- For a forklift's lift cylinder: the piston between the oil and the rod.
- Cylinder: honed steel tube, 63 mm bore; stroke 730 mm at 80 mm/s, oil below at up to 110 bar, air above.
- Rod: 50 mm across with a 2.5 mm chamfer at its end face. A spigot 29.97 mm across and 8 mm long stands out of that face, with an M10 thread in it.
- An M10 x 30 screw from below, with a 1.5 mm copper sealing ring, holds piston and rod together.
- Seal: to ISO 7425-1, for a groove 52 mm across and 4.2 mm wide.
- At the bottom of the stroke the rod's end face must stand 20 mm above the cylinder's floor, and the piston lands on that floor, which has a recess in its middle, 28 mm across and 27 mm deep.
- At the top it meets a bronze ring from 50 to 62 mm across.
- 200 a year.

The piston slides in a steel bore, so it is turned from phosphor bronze, which runs on steel without scoring it. It is 62.88 mm across, 0.12 mm under the bore, and 20 mm long, the height the rod must keep.

The oil pushes with 3,117 mm² × 11 MPa = 34 kN, and this should go straight into the rod, not through the screw. The rod's end face therefore sits on the piston's flat top. The ring between the socket's edge and the rod's chamfer has about 800 mm², so it bears 43 MPa. The screw only keeps the two together.

A 30 mm socket, 8.5 mm deep, centres the rod; its extra 0.5 mm makes sure that the spigot never bottoms first. Below it, 11.5 mm of bronze with an 11 mm hole takes the screw, whose head hangs into the floor's recess.

The seal's groove starts 8 mm from the lower end, with almost as much metal above it. A 1 mm chamfer eases the lower edge.

The model, in OpenSCAD:

```openscad
// Free ram piston.

$fn = 96;

TUBE = 73;
WALL = 5;

PISTON_R = TUBE / 2 - WALL - 0.06;
PISTON_GROOVE = [26, 8, 12.2];  // ISO 7425-1, 63 x 52 x 4.2
ROD_SPIGOT = 30;
ROD_SPIGOT_L = 8;
RAM_PISTON = [
    [5.5, 0],
    [PISTON_R - 1, 0],
    [PISTON_R, 1],
    [PISTON_R, PISTON_GROOVE[1]],
    [PISTON_GROOVE[0], PISTON_GROOVE[1]],
    [PISTON_GROOVE[0], PISTON_GROOVE[2]],
    [PISTON_R, PISTON_GROOVE[2]],
    [PISTON_R, 19.5],
    [PISTON_R - 0.5, 20],
    [ROD_SPIGOT / 2 + 0.8, 20],
    [ROD_SPIGOT / 2, 19.2],
    [ROD_SPIGOT / 2, 19.5 - ROD_SPIGOT_L],
    [5.5, 19.5 - ROD_SPIGOT_L]
];

// Revolves a profile of (radius, z) about z.
module turned(profile) {
    rotate_extrude() polygon(profile);
}

module ram_piston() {
    turned(RAM_PISTON);
}

ram_piston();
```
